A drone's arm folds sideways by 115°, and this is the half of the joint that swings with the rotor. Distances run outward from the split face. The fixed half offers a tongue 8 mm thick, rounded to 4.5 mm about a 4 × 20 mm upright pin that stands 5 mm out and 13 mm off the axis. A bonded 30 mm tube begins at 19 and has a 3.1 mm hole underneath at 51. A locking collar, bored 38.4 with an end lip bored 34.2, must pull this half inward at 15, and when undone must slide 30 mm outward and stay captive. Leads run through; the rotor lifts 100 N at 405; 1,200 are needed a year.

Most of this half is round, so I turn it from 6061-T6 bar, then mill the slot and the clearance for the swing.

A flange of 38.2 diameter runs from the face to 15 mm, where the collar's lip bears on its back. Behind it the sleeve is 34, so the lip slides freely. The head of an M3 screw at 51 mm stops the collar, and its tip enters the tube and fixes its angle.

The slot is 8.1 wide for the 8 mm tongue. The pin is pressed into a 3.98 hole here and turns freely in the tongue. Round the pin the flange is milled to a 5 mm knuckle, then to a flat that meets the fixed half at 115° and stops the arm.

The tube sits 38 mm deep in a 30.2 bore. Epoxy goes in at one 4 mm port until it shows at the other. The ports lie on the sides, where lift bends the sleeve least.

The leads pass through an 18 mm bore, and each fold bends them and drags them over its edges. Sharp edges would cut the insulation, so both ends of the bore and the edges where the slot breaks into it are rounded to 1 mm. The leads bend over the fixed half's bore too, so I ask its designer for the same radius there.

CAD program (CadQuery, mm):

```python
"""Fold outer."""

import math
import cadquery as cq

TUBE_D = 30
BOND = 0.2
SLEEVE_D, FOLD_END = 34, 392
COLLAR_D = 44
COLLAR_TO = 353
SPLIT = 335
LAND_D = 38.2
LIP_T = 3
TUBE_FROM = 354
CABLE_BORE = 18
KNUCKLE = 5
FOLD_PIN, FOLD_PIN_D, FOLD_PIN_L, FOLD_SPOT = (SPLIT + KNUCKLE, 13), 4, 20, 6
FOLD_PIN_TIGHT = FOLD_PIN_D - 0.02
FOLD_ANGLE, FOLD_RELIEF, FOLD_RELIEF_R = 115, 7, 4.5
TONGUE_T = 8
TONGUE_PLAY = 0.1
SLOT_DEPTH = 12
OUTER_SCREW = 386  # its head stops the undone collar, which needs this much room
GLUE_PORT, GLUE_PORT_D = 378, 4  # epoxy goes in at one side of the outer sleeve until it shows at the other
EDGE = 0.5  # lead-in chamfers
LEAD_EDGE = 1  # radius of the edges that the leads bend over


def polar(r, angle, side=0):
    c, s = math.cos(math.radians(angle)), math.sin(math.radians(angle))
    return (r * c - side * s, r * s + side * c)


def along_arm(*outline):
    """A lathe part of (distance from the drone's centre, diameter) corners, revolved about x; the lead bore's ends are rounded."""
    return (
        cq.Workplane("XY")
        .polyline([(r - SPLIT, d / 2) for r, d in outline])
        .close()
        .revolve(360, (0, 0, 0), (1, 0, 0))
        .edges(cq.selectors.RadiusNthSelector(0))
        .fillet(LEAD_EDGE)
    )


PIN_AT = (FOLD_PIN[0] - SPLIT, FOLD_PIN[1])


def fold_relief():
    """What is milled off the outer half for it to swing: round the pin, then the flat that stops it."""
    at = lambda r, side=0: tuple(p + q for p, q in zip(PIN_AT, polar(r, 180 - FOLD_ANGLE, -side)))
    x, y = at(KNUCKLE + FOLD_RELIEF_R, FOLD_RELIEF)
    knuckle_mid = tuple(p + q for p, q in zip(PIN_AT, polar(KNUCKLE, 180 - FOLD_ANGLE / 2)))
    relief_mid = tuple(p + q for p, q in zip((x, y), polar(FOLD_RELIEF_R, -FOLD_ANGLE / 2)))
    return (
        cq.Workplane("XY")
        .moveTo(0, PIN_AT[1])
        .threePointArc(knuckle_mid, at(KNUCKLE))
        .lineTo(*at(KNUCKLE, FOLD_RELIEF))
        .threePointArc(relief_mid, (x + FOLD_RELIEF_R, y))
        .lineTo(x + FOLD_RELIEF_R, COLLAR_D)
        .lineTo(-KNUCKLE, COLLAR_D)
        .lineTo(-KNUCKLE, PIN_AT[1])
        .close()
        .extrude(COLLAR_D, both=True)
    )


def tongue_slot():
    """What is milled out for the tongue; the slot's edges in the bore are rounded for the leads."""
    bore = CABLE_BORE / 2 - 0.02  # a hair inside the bore, so that the roundings cross its wall cleanly
    across = cq.Workplane("YZ", origin=(-2, 0, 0))
    slot = (
        across.circle(bore)
        .extrude(COLLAR_D)
        .union(across.center(COLLAR_D / 2, 0).rect(COLLAR_D, TONGUE_T + TONGUE_PLAY).extrude(COLLAR_D))
        .edges("|X")
        .edges(cq.selectors.BoxSelector((-COLLAR_D, 0.1, -TONGUE_T), (COLLAR_D, CABLE_BORE / 2, TONGUE_T)))
        .fillet(LEAD_EDGE)
    )
    along = (  # rounds the slot's end
        cq.Workplane("XY")
        .polyline([(-1, 0), (SLOT_DEPTH + 2, 0), (SLOT_DEPTH + 2, bore - 0.02), (SLOT_DEPTH, bore - 0.02), (SLOT_DEPTH, COLLAR_D / 2), (-1, COLLAR_D / 2)])
        .close()
        .revolve(360, (0, 0, 0), (1, 0, 0))
        .edges(cq.selectors.RadiusNthSelector(0))
        .edges("<X")
        .fillet(LEAD_EDGE)
    )
    return slot.intersect(along)


TUBE_SEAT = TUBE_D + BOND
LIP_FROM = COLLAR_TO - LIP_T

half = along_arm((SPLIT, CABLE_BORE), (TUBE_FROM, CABLE_BORE), (TUBE_FROM, TUBE_SEAT), (FOLD_END - EDGE, TUBE_SEAT), (FOLD_END, TUBE_SEAT + 2 * EDGE), (FOLD_END, SLEEVE_D - 2 * EDGE), (FOLD_END - EDGE, SLEEVE_D),
                 (LIP_FROM, SLEEVE_D), (LIP_FROM, LAND_D), (SPLIT, LAND_D))
half = half.cut(fold_relief()).cut(tongue_slot())
half = half.cut(cq.Workplane("XY", origin=(*PIN_AT, FOLD_PIN_L / 2)).circle(FOLD_SPOT / 2).extrude(COLLAR_D))
half = half.cut(cq.Workplane("XY", origin=(*PIN_AT, 0)).circle(FOLD_PIN_TIGHT / 2).extrude(COLLAR_D, both=True))
half = half.cut(cq.Workplane("XZ", origin=(GLUE_PORT - SPLIT, 0, 0)).circle(GLUE_PORT_D / 2).extrude(COLLAR_D, both=True))
half = half.cut(cq.Workplane("XY", origin=(OUTER_SCREW - SPLIT, 0, 0)).circle(3 / 2).extrude(-SLEEVE_D))  # M3

result = half
```
